A friction joint on an outdoor lamp is set by a screw deep in a round knuckle of rigid plastic. The owner may need to tighten that screw after some years. Until then the opening should be closed against rain and dirt. Dimensions are from the plane of the opening.

- Bore: 26.4 mm across at 3 mm depth, widening by 0.1 mm to the opening; at 3 mm a shoulder steps in to 25.8 mm.
- Outside of the knuckle: 29.8 mm across.
- Screw head: on the axis, 8 mm across, its top 1.5 mm below the opening.
- Removal and refitting without special tools, glue or damage.
- No load beyond a brush of the hand; sun and rain, -10 to 40 °C.
- One per lamp, 100,000 lamps a year.

Because the cap must come out again, I let the material hold it. A thermoplastic elastomer of about 90 Shore A is firm enough to keep its shape and soft enough to peel out by its edge. It is injection-moulded, with no undercuts.

The skirt is 26.8 mm across, 0.4 mm larger than the bore, and 1.3 mm thick, so it grips all round and closes the gap. It is 2.8 mm long and stops short of the shoulder, so the lid seats on the knuckle's end. The last 0.5 mm of the skirt tapers by 0.3 mm a side to start it in the bore.

The lid is 29.8 mm across, level with the knuckle, and 1.5 mm thick. Its underside lies in the plane of the opening and clears the screw head by 1.5 mm. The outside has a shallow round recess.

The model, in FreeCAD:

```python
"""Knuckle cap."""

import FreeCAD as App
import Part
from FreeCAD import Vector
from math import radians, tan

DRAFT = 1.0
SEAT = 3.0
PLUG_GRIP = 0.2
KNUCKLE_R = 15
KNUCKLE_BORE = 13.2
CAP_T = 1.5


def rise(run, angle=DRAFT):
    return run * tan(radians(angle))


def turned(*outline):
    """A solid about z through points (radius, z)."""
    points = [Vector(r, 0, z) for r, z in outline]
    face = Part.Face(Part.makePolygon(points + points[:1]))
    return face.revolve(Vector(0, 0, 0), Vector(0, 0, 1), 360)


def post(radius, start, end, draft=DRAFT):
    """A round post along z that narrows from start to end."""
    length = abs(end - start)
    return Part.makeCone(radius, radius - rise(length, draft), length, Vector(0, 0, start), Vector(0, 0, end - start))


def cap(radius, skirt, height):
    """A cap whose skirt goes into the knuckle's mouth at z = 0. It is elastic: it is pushed in and peels out."""
    inner, under = skirt - 1.3, height - CAP_T
    return turned((0, height), (radius - rise(height) - 0.3, height), (radius - rise(height), height - 0.3), (radius, 0), (skirt, 0), (skirt, 0.7 - SEAT),
                  (skirt - 0.3, 0.2 - SEAT), (inner, 0.2 - SEAT), (inner - rise(under + SEAT), under), (0, under))


lid = cap(KNUCKLE_R - 0.1, KNUCKLE_BORE + PLUG_GRIP, CAP_T).cut(post(4.3, CAP_T, CAP_T - 0.3))

result = lid
Part.show(result)
```
